A robot vacuum's cleaning station keeps its dust bag in a chamber behind a panel that the owner takes off by hand. 30,000 a year.

Sizes in mm: X rearward from the front edge of the station's side walls, Y from the centre, Z from the floor.
- Chamber mouth: Y ±100, Z 130 to 280. Round it lies a foam gasket 3 thick and 7 wide, starting 0.5 outside the mouth, its face at X −3.
- The station has four magnets, 8 across, at Y ±135, Z 140 and 270, faces at X −2.45.
- Two ledges at Y ±135, top at Z 134.5, reach forward to X −8 and can carry weight.
- On either side a strip of the station, Y 164.3 to 166.6 and Z 170 to 300.6, reaches forward to X −12.
- The fascia above, from Z 304, is 340 wide, with its front at X −42 and corners of 11. Match it.
- A deck tongue fills Z 301 to 304, Y ±166.6, forward to X −38.6.
- The robot passes below, up to Z 103; the bag reaches forward to X −35.
- A blocked duct can put 14 kPa of suction in the chamber.

The panel has to seal, match the fascia and come off without tools. I mould it in ABS as a tray with 3 mm walls, open at the back and at the top, where the deck's tongue enters with 0.4 mm to spare.

A rib runs round the chamber along the middle of the gasket. It ends at X −2.1, so it sinks 0.9 mm into the 3 mm foam, or 30%. Four posts hold magnets that meet the station's face to face, and the lower two posts rest on the ledges.

The front wall is 3 mm thick, and its face has to match the fascia. A rib 2.4 thick at its root would show there as a sink mark, and so would the posts, whose walls are 2.6, if their bores stopped at the front wall. So the rib is 1.8 at its root, which leaves 1.0 at its tip, and the posts' bores run 0.9 on into the front wall. A rib 37 high and that thin is too weak alone: with its root held, 14 kPa would bend its tip 4 mm inward, and the gasket reaches only 3 mm further in. So it has gussets on its outside, every 40 mm along each side, 1.6 thick at the front wall, and tapering from 12 deep there to 4 at X −5, where they end clear of the gasket. They keep the bend under 1 mm. None stands at Y 0, where a sprue stub on the station, at Z 118 under the chamber, reaches forward to X −12.

Above Z 178 both side walls stop at X −9, which leaves a gap for fingertips, 9 mm wide and 3.4 deep down to the station's strips. The underside at Z 106.5 clears the robot by 3.5.

Suction pulls the panel onto its seal: 14 kPa over about 208 × 158 mm is 460 N. A grid of ribs 3 mm high stiffens the front wall and, at rest, stays 1 mm off the bag. At 14 kPa it does not: with its edge held rigid at the chamber's rib, a bare 3 mm wall of ABS (2200 MPa) would sag 2.9 mm, and the grid only brings that down to about 2.2. The rib can tilt, so the sag will be larger, and the grid will press on the bag. How far the wall sags when the duct is blocked must be tested.

The model, in CadQuery:

```python
"""Front panel."""

import cadquery as cq

DRAFT = 0.6
SHELL_WALL = 3
HALF = 170
FRONT = -42
LINTEL = 106.5
SHELL_TOP = 303.5
FRONT_R = 11
CHAMBER = (-100, 100, 130, 280)
FINGER_NOTCH = (-9, 178)
PANEL_MAGNETS = [(z, y) for y in (-135, 135) for z in (140, 270)]
MAGNET_FACE = -2.45


def front_plan(inset=0, rear=0):
    side = HALF - inset
    return (
        cq.Workplane("XY", origin=(0, 0, 100))
        .polyline([(rear, -side), (rear, side), (FRONT + inset, side - 0.45), (FRONT + inset, 0.45 - side)])
        .close()
        .extrude(210)
        .edges("<X and |Z")
        .fillet(FRONT_R - inset)
    )


def height_band(bottom, top, start):
    """Everything between two heights at x = start, narrower toward the front."""
    return (
        cq.Workplane("ZY", origin=(start, 0, (bottom + top) / 2))
        .rect(top - bottom, 400)
        .extrude(start + 50, taper=0.51)
    )


def panel_room():
    return front_plan(SHELL_WALL, 1).intersect(height_band(LINTEL + SHELL_WALL, 330, 1))


def finger_notches():
    x, z = FINGER_NOTCH
    return (
        cq.Workplane("XZ")
        .polyline([(x, 310), (x, z), (1, z - 0.1), (1, 310)])
        .close()
        .extrude(200, both=True)
        .edges("|Y")
        .edges("<X")
        .edges("<Z")
        .fillet(7)
    )


def chamber_outline(radius, grow):
    y0, y1, z0, z1 = CHAMBER
    return cq.Sketch().rect(y1 - y0 + 2 * grow, z1 - z0 + 2 * grow).vertices().fillet(radius)


body = (
    front_plan(0, -0.3)
    .intersect(height_band(LINTEL, SHELL_TOP, 0))
    .cut(panel_room())
    .cut(finger_notches())
)

inside = FRONT + SHELL_WALL
wall = cq.Workplane("YZ", origin=(inside, 0, 0))
chamber = cq.Workplane("YZ", origin=(inside, 0, (CHAMBER[2] + CHAMBER[3]) / 2))

# shuts the bag chamber
rib = (
    chamber.placeSketch(chamber_outline(14.9, 4.9))
    .extrude(-2.1 - inside, taper=DRAFT)
    .cut(chamber.placeSketch(chamber_outline(13.1, 3.1)).extrude(-2.1 - inside, taper=-DRAFT))
)
body = body.union(rib)

# hold the rib out against the suction
taper = chamber.rect(
    CHAMBER[1] - CHAMBER[0] + 2 * 17, CHAMBER[3] - CHAMBER[2] + 2 * 17
).extrude(-5 - inside, taper=14)
upright_gussets = (
    wall.pushPoints([(y, z) for y in (-60, -20, 20, 60) for z in (118, 292)])  # clear of the station's sprue stub at Y 0
    .rect(1.6, 16)
    .extrude(-5 - inside, taper=DRAFT)
)
side_gussets = (
    wall.pushPoints([(y, z) for z in (165, 205, 245) for y in (-112, 112)])
    .rect(16, 1.6)
    .extrude(-5 - inside, taper=DRAFT)
)
body = body.union(upright_gussets.intersect(taper)).union(side_gussets.intersect(taper))

level_bars = (
    wall.pushPoints([(0, z) for z in (160, 190, 220, 250)])
    .rect(208, 1.6)
    .extrude(3, taper=DRAFT)
)
upright_bars = (
    wall.pushPoints([(y, 205) for y in (-50, 0, 50)])
    .rect(1.6, 158)
    .extrude(3, taper=DRAFT)
)
body = body.union(level_bars).union(upright_bars)

magnet_posts = (
    cq.Workplane("ZY", origin=(MAGNET_FACE - 0.05, 0, 0))
    .pushPoints(PANEL_MAGNETS)
    .circle(10.6 / 2)
    .extrude(MAGNET_FACE - 0.05 - inside, taper=-DRAFT)
)
magnet_pockets = (
    cq.Workplane("ZY", origin=(MAGNET_FACE, 0, 0))
    .pushPoints(PANEL_MAGNETS)
    .circle(8.1 / 2)
    .extrude(3)
)
# on into the front wall, against sink marks
magnet_cores = (
    cq.Workplane("ZY", origin=(MAGNET_FACE - 3, 0, 0))
    .pushPoints(PANEL_MAGNETS)
    .circle(6.8 / 2)
    .extrude(MAGNET_FACE - 3 - (inside - 0.9), taper=DRAFT)
)

result = body.union(magnet_posts).cut(magnet_pockets).cut(magnet_cores)
```
